One rear wheel of a small indoor toy car turns together with its axle, a 2 mm steel rod knurled to 2.15 mm, whose centre runs 17 mm above the floor. Measured from the wheel's middle plane, the rod comes from the car's side and must end 1.5 mm beyond that plane, hidden from outside and stopped there without a gauge; a sleeve on the rod ends 9.4 mm inboard, and the car's width limit lies 11.5 mm outboard. The wheel carries about 0.4 N on smooth hard floors, should look like a treaded tyre yet roll evenly, and is needed 50,000 times a year.

An axle height of 17 mm makes the wheel 34 mm across. With only 0.4 N to carry, it needs no separate tyre, so wheel and tread are one PP moulding. PP is tough enough to stretch over the knurl without cracking.

The hub reaches 7.5 mm inboard, clear of the sleeve. Its 1.95 mm bore is blind and ends 1.5 mm past the middle plane, so the rod bottoms there, 9 mm deep, and 1.5 mm of plastic closes the outside.

The rim and web are 1.8 mm thick, with six 1.1 mm ribs on each side of the web, which avoids a solid mass that would sink.

The tread has 28 blocks a side, 0.7 mm high and staggered. Each sends a narrow tongue 1.1 mm past the middle, so a tongue meets the floor every 1.9 mm and the wheel doesn't rattle. Beyond the tongues the tread narrows toward both faces, so the two mould halves draw off without slides, provided that their parting line zigzags between the staggered blocks. A flat one would catch on the 0.35 mm shoulders where each block widens from its tongue.

The model, in CadQuery:

```python
"""Rear wheel, about z, with its middle plane at z = 0 and the car's side toward -z."""

from math import radians, tan
import cadquery as cq

DRAFT = 1.0
PRESS_D = 1.95  # in the tough plastics, on a 2 mm rod whose knurl stands out to 2.15
LEAD_IN = 0.3
WHEEL_D = 34
WHEEL_W = 11
BLOCKS, BLOCK_H, BLOCK_W, TONGUE_W, TONGUE_REACH = 28, 0.7, 1.8, 1.1, 1.1
WHEEL_RIM_T, WHEEL_WEB_T, SPOKES, SPOKE_T, SPOKE_IN, SPOKE_OUT = 1.8, 1.8, 6, 1.1, 3.6, 1.7
WHEEL_HUB_D, WHEEL_HUB_IN, WHEEL_HUB_OUT = 5.4, 7.5, 3
WHEEL_BORE_END = 1.5  # the axle bottoms here in the blind bore


def lean(height, draft=DRAFT):
    return height * tan(radians(draft))


def drafted(outline, z0, z1, draft=DRAFT):
    """A prism that has the outline at z0 and narrows by the draft toward z1, which may lie above or below."""
    plane = cq.Plane(origin=(0, 0, z0), xDir=(1, 0, 0), normal=(0, 0, 1 if z1 > z0 else -1))
    return outline(cq.Workplane(plane)).extrude(abs(z1 - z0), taper=draft)


def turned(profile):
    """A solid about z from (r, z)."""
    return cq.Workplane("XZ").polyline(profile).close().revolve(360, (0, 0, 0), (0, 1, 0))


def plain_bore(d, mouth, end):
    """A hole with a lead-in at its mouth only."""
    r, inward = d / 2, LEAD_IN if end > mouth else -LEAD_IN
    return turned([(0, mouth), (r + LEAD_IN, mouth), (r, mouth + inward), (r, end), (0, end)])


def tread_block():
    """A block on +x that runs from the +z face to a narrower tongue past the middle."""
    w, t, end = BLOCK_W / 2, TONGUE_W / 2, WHEEL_W / 2
    outline = [(-t, -TONGUE_REACH), (t, -TONGUE_REACH), (t, TONGUE_REACH), (w, TONGUE_REACH), (w - lean(end), end),
               (lean(end) - w, end), (-w, TONGUE_REACH), (-t, TONGUE_REACH)]
    return (
        cq.Workplane("YZ")
        .workplane(offset=WHEEL_D / 2 - BLOCK_H - 0.3)
        .polyline(outline)
        .close()
        .extrude(BLOCK_H + 0.5)
        .intersect(barrel(WHEEL_D / 2))
    )


def barrel(r):
    end = WHEEL_W / 2
    return turned([(0, -end), (r - lean(end), -end), (r, -TONGUE_REACH), (r, TONGUE_REACH), (r - lean(end), end), (0, end)])


def around(body, count, start_angle=0):
    """Copies of a body, evenly spaced about z."""
    shape = body.val()
    return (
        cq.Workplane("XY")
        .polarArray(0, start_angle, 360, count)
        .eachpoint(lambda loc: shape.moved(loc))
    )


hole = plain_bore(PRESS_D, -WHEEL_HUB_IN, WHEEL_BORE_END)
hub_in = WHEEL_HUB_IN
hub_out = WHEEL_HUB_OUT

root_r, web = WHEEL_D / 2 - BLOCK_H, WHEEL_WEB_T / 2
inside_r = root_r - WHEEL_RIM_T
spoke_x0, spoke_x1 = WHEEL_HUB_D / 2 - 0.8, inside_r + 0.4

wheel = barrel(root_r)
for side, hub, spoke in ((1, hub_out, SPOKE_OUT), (-1, hub_in, SPOKE_IN)):
    pocket = drafted(lambda wp: wp.circle(inside_r), side * WHEEL_W / 2, side * web)
    boss = drafted(lambda wp: wp.circle(WHEEL_HUB_D / 2), side * web, side * hub)
    rib = drafted(
        lambda wp: wp.center((spoke_x0 + spoke_x1) / 2, 0).rect(spoke_x1 - spoke_x0, SPOKE_T),
        side * web,
        side * spoke,
    )
    wheel = wheel.cut(pocket).union(boss).union(around(rib, SPOKES))

block = tread_block()
wheel = wheel.union(around(block, BLOCKS))
wheel = wheel.union(around(block.rotate((0, 0, 0), (1, 0, 0), 180), BLOCKS, start_angle=180 / BLOCKS))

result = wheel.cut(hole)
```
